Behind the mast of a lifting cart, one member carries the steering column and all the ballast. From the steering axis, the mast's rear face is 130 mm ahead at mid-height and leans back 11°; the tail may reach 170 mm behind. A vertical steering tube, 66.675 mm in diameter, passes through on the axis, and two ballast bars of 23.8 mm cross 75 mm ahead of and behind it, 15 mm below mid-height. Each side's 102 kg of plates starts 45 mm from centre, behind a 44 mm washer on each bar. A skidding wheel adds 1,200 N m. Weight is welcome here; 150 a year are built.

Since weight this far back counters the load, I use solid S355 bar, 82.55 x 139.7 mm, sawn to length with an 11° mitre to suit the mast. The finished piece weighs about 23 kg.

The 139.7 mm height gives the steering tube a long hold. The tube's 66.9 mm hole leaves only 7.8 mm of steel at each side, so this is the weakest section: two walls give about 51,000 mm³, and 1,200 N m make 24 MPa.

The ballast bars pass through 24 mm holes. The mouths of these holes have 6 mm chamfers, which take the welds and let them be dressed flush; otherwise the washers on the bars would rock on a bead. The tail's upper corner is milled to a 22 mm radius, so that no sharp corner faces the operator.

The model, in OpenSCAD:

```openscad
// Spine.

$fn = 96;

BAR_CORNER = 5;
BASE_Z = 64;
LEAN = 11;  // the mast leans back
MAST_FOOT = 350;  // its front face at the base
MAST_W = 82.55;
MAST_D = 152.4;
WELD_CHAMFER = 3;
SPINE_H = 139.7;
SPINE_Z = 395;
TAIL = -170;
TAIL_R = 22;
BARS = [-75, 75];
BAR_Z = 380;
BAR_HOLE_D = 24;
STEER_TUBE_D = 66.675;
eps = 0.01;

// Where a face that lies so far behind the mast's front face is at height z.
function mast_y(z, behind = 0) =
    MAST_FOOT - behind / cos(LEAN) - (z - BASE_Z) * tan(LEAN);

module rounded(w, h, r) {
    offset(r = r)
        square([w - 2 * r, h - 2 * r], center = true);
}

// The spine from the side: a rounded tail, and a front end that follows the mast.
module side_profile() {
    hull() {
        polygon([
            [TAIL, -SPINE_H],
            [mast_y(SPINE_Z - SPINE_H, MAST_D), -SPINE_H],
            [mast_y(SPINE_Z + SPINE_H / 2, MAST_D), SPINE_H / 2],
            [TAIL + TAIL_R, SPINE_H / 2]
        ]);
        translate([TAIL + TAIL_R, SPINE_H / 2 - TAIL_R])
            circle(r = TAIL_R);
    }
}

// A hole across the spine, chamfered at both sides.
module bar_hole() {
    c = 2 * WELD_CHAMFER;  // the weld is dressed flush
    r = BAR_HOLE_D / 2;
    rotate([0, 90, 0]) {
        cylinder(h = MAST_W + 2, r = r, center = true);
        for (side = [0, 1])
            mirror([0, 0, side])
                translate([0, 0, MAST_W / 2 - c])
                    cylinder(h = c + eps, r1 = r, r2 = r + c + eps);
    }
}

difference() {
    intersection() {
        translate([0, MAST_FOOT, 0])
            rotate([90, 0, 0])
                linear_extrude(height = MAST_FOOT - TAIL + 1)
                    rounded(MAST_W, SPINE_H, BAR_CORNER);
        rotate([90, 0, 90])
            linear_extrude(height = 2 * MAST_W, center = true)
                side_profile();
    }
    cylinder(h = SPINE_H + 2, d = STEER_TUBE_D + 0.2, center = true);
    for (y = BARS)
        translate([0, y, BAR_Z - SPINE_Z])
            bar_hole();
}
```
